Design the cover strip for the end of a subsea robot's keel. It fills the slot between two swinging shells and takes rubs and knocks there in place of the keel.

Heights count from the pipe's axis, distances outward from the keel's flat end face.
- The keel is aluminium, 50 mm wide. Its end face runs up to 434 mm, then rounds over at 24 mm radius to 458, where a neck 34.5 mm further back rises to the deck.
- Four M6 threads, 14 mm deep, on the centre line at 216, 270, 324 and 378 mm.
- The shells' edges lie 25 mm to each side and swing away sideways; their rims stand 8 mm out, and a boss on each, 172 mm from the centre line, stands 50 mm out.
- A collar piece below reaches up to 187 mm and stands 54 mm out; a deck above starts at 492 mm, and at one end of the robot it carries a box that stands 185 mm out.
- Sea water and deck handling. Removable with a hand tool.
- Two per robot, eight a year.

To take knocks at the slot before the shells do, the strip must stand further out than their 8 mm rims. It is 24 mm thick, so it stands 16 mm proud of them. A flat wall still meets other parts first: at one end of the robot the box, and at the other the collar piece and the shells' bosses, which stand 54 and 50 mm out. It is milled from 6061-T6 plate: the side profile is one cut, and the aluminium makes no strong galvanic pair with an aluminium frame.

The width is 48 mm, which leaves 1 mm to each shell. The back follows the keel's 24 mm round, and the front runs parallel to it at 48 mm radius, so the thickness stays the same over the corner. The top ends at 482 mm, 10 below the deck. The foot starts at 189 mm, 2 above the collar piece, and flares outward at 18 mm radius.

Four M6 × 30 screws sit in counterbores 6 mm deep, so their heads are flush and 12 mm of thread holds in the keel. They are stainless steel A4, which does pair with aluminium in sea water, so they go in with insulating anti-seize paste on thread and head; dry, they could seize.

CAD program (build123d, mm):

```python
"""Seam strip. x counts from the middle of the robot, so the keel's end face lies at x = 571; z counts from the pipe's axis."""

from build123d import *

SHELL_END = 579
ROOF_Z = 458
PANEL_SUNK = 8
PANEL_X = SHELL_END - PANEL_SUNK
KEEL_T = 50
KEEL_ROUND = 24
STRIP_T, STRIP_Z, STRIP_FOOT_R, STRIP_SCREW_ZS = 24, 189, 18, (216, 270, 324, 378)
CLEAR = {3: 3.4, 4: 4.5, 5: 5.5, 6: 6.6, 8: 9, 10: 11, 12: 13.5}
COUNTERBORE = {5: 10, 6: 11, 8: 15, 10: 18, 12: 20}
DOWN = (Align.CENTER, Align.CENTER, Align.MAX)
EAST = (1, 0, 0)
CUT = Mode.SUBTRACT


def facing(x, y, z, way):
    """A place whose z points that way."""
    return Location(Plane((x, y, z), x_dir=(0, way[0], 0) if way[0] else (1, 0, 0), z_dir=way))


def across(x, pairs, way=EAST):
    return [facing(x, y, z, way) for y, z in pairs]


def drilled(d, depth):
    Cylinder(d / 2, depth, align=DOWN, mode=CUT)


def counterbored(d, depth, sunk=None):
    drilled(CLEAR[d], depth)
    drilled(COUNTERBORE[d], sunk or d + 1)


x, z, outer = PANEL_X - KEEL_ROUND, ROOF_Z - KEEL_ROUND, KEEL_ROUND + STRIP_T
toe = (x + outer + STRIP_FOOT_R, STRIP_Z + 3)
with BuildPart() as strip:
    with BuildSketch(Plane.XZ):
        with BuildLine():
            Polyline((PANEL_X, z), (PANEL_X, STRIP_Z), (toe[0], STRIP_Z), toe)
            RadiusArc(toe, (x + outer, toe[1] + STRIP_FOOT_R), STRIP_FOOT_R)
            Line((x + outer, toe[1] + STRIP_FOOT_R), (x + outer, z))
            RadiusArc((x + outer, z), (x, z + outer), -outer)
            Line((x, z + outer), (x, ROOF_Z))
            RadiusArc((x, ROOF_Z), (PANEL_X, z), KEEL_ROUND)
        make_face()
    extrude(amount=KEEL_T / 2 - 1, both=True)
    with Locations(*across(PANEL_X + STRIP_T, [(0, z) for z in STRIP_SCREW_ZS])):
        counterbored(6, STRIP_T, 6)

result = strip.part
```
